At each rear corner of an insulating hood round a breaker's arc chutes, a side sheet and a rear sheet, both 3 thick, meet at 90° and must be joined from inside. Each sheet has two 5.2 holes, 15 from the inside corner and 41 apart in height, level with those in the other sheet. The rear sheet's top edge is 33.5 above the middle of the holes, and screw heads on the nearest chute come within 34 of the side sheet. The joint keeps the hood square when it is lifted off or when an arc blows gas through it; one shape should serve both corners, 1200 a year.

The two sheets are too thin to be screwed edge to face, so an angle inside the corner takes rivets from both. It is laser-cut from 3 mm S235, folded once and zinc plated.

Each leg is 26 wide. That leaves 11 from the rivets' centres to the edge, and keeps the leg along the rear sheet 8 clear of the chute's screw heads. The 5.2 holes are 15 from the corner: a rivet head, 8.75 across, then sits 4.6 clear of the bend and doesn't meet the head on the other leg, although both are at one height.

The angle is 65 long, 12 beyond each hole, and ends 1 below the rear sheet's top edge. Its holes are symmetrical about the middle, so the same piece turned end for end fits the opposite corner.

The part in build123d (millimetres):

```python
"""Hood angle."""

import math
from build123d import *

CUT = Mode.SUBTRACT
BOTH = (-1, 1)


def polar(centre, radius, angle):
    return centre[0] + radius * math.cos(math.radians(angle)), centre[1] + radius * math.sin(math.radians(angle))


def heading(a, b):
    return math.degrees(math.atan2(b[1] - a[1], b[0] - a[0]))


RIVET_HOLE = {3: 3.1, 5: 5.2}
SHEET = 3
HOOD_X = 226
REAR_RIVETS = [(367, 661), (367, 702)]
REAR_RIVET_X = 211


def outline(corners, mode=Mode.ADD):
    """A closed outline through corners (u, v) or (u, v, radius)."""
    turns = []
    for before, corner, after in zip([corners[-1], *corners], corners, [*corners[1:], corners[0]]):
        p, radius = Vector(corner[:2]), corner[2] if len(corner) > 2 else 0
        if radius:
            a, b = (Vector(before[:2]) - p).normalized(), (Vector(after[:2]) - p).normalized()
            half = math.acos(a.dot(b)) / 2
            turns.append((p + a * radius / math.tan(half), p + (a + b).normalized() * (radius / math.sin(half) - radius), p + b * radius / math.tan(half)))
        else:
            turns.append((p,))
    closed(turns, mode)


def closed(turns, mode):
    edges = []
    for turn, following in zip(turns, [*turns[1:], turns[0]]):
        if len(turn) == 3:
            edges.append(Edge.make_three_point_arc(*turn))
        if (turn[-1] - following[0]).length > 1e-6:
            edges.append(Edge.make_line(turn[-1], following[0]))
    face = Face(Wire(edges))
    add(face if face.normal_at().Z > 0 else -face, mode=mode)


def strip(path, thickness, radius):
    """The section of bent sheet: one face follows path, and the metal lies to its left."""
    ways = [heading(a, b) for a, b in zip(path, path[1:])]
    near, far = [], []
    for point, before, after in zip(path, [ways[0], *ways], [*ways, ways[-1]]):
        bend = (after - before + 180) % 360 - 180
        near.append((*point, bool(bend) * (radius + thickness * (bend > 0))))
        far.append((*polar(point, thickness / math.cos(math.radians(bend / 2)), before + bend / 2 + 90), bool(bend) * (radius + thickness * (bend < 0))))
    outline(near + far[::-1])


def boss(axis, places, d, start, end, mode=Mode.ADD):
    """Cylinders along axis, from start to end, at places in the other two coordinates."""
    mid = (start + end) / 2
    with Locations(*[{"x": (mid, u, v), "y": (u, mid, v), "z": (u, v, mid)}[axis] for u, v in places]):
        Cylinder(d / 2, abs(end - start), rotation={"x": (0, 90, 0), "y": (90, 0, 0), "z": (0, 0, 0)}[axis], mode=mode)


def drill(axis, places, d, start=-800, end=800):
    boss(axis, places, d, start, end, CUT)


reach, step = HOOD_X - REAR_RIVET_X, (REAR_RIVETS[1][1] - REAR_RIVETS[0][1]) / 2
with BuildPart() as angle:
    with BuildSketch():
        strip([(0, -26), (0, 0), (-26, 0)], SHEET, SHEET)
    extrude(amount=step + 12, both=True)
    for axis in "xy":
        drill(axis, [(-reach, s * step) for s in BOTH], RIVET_HOLE[5])

result = angle.part
```
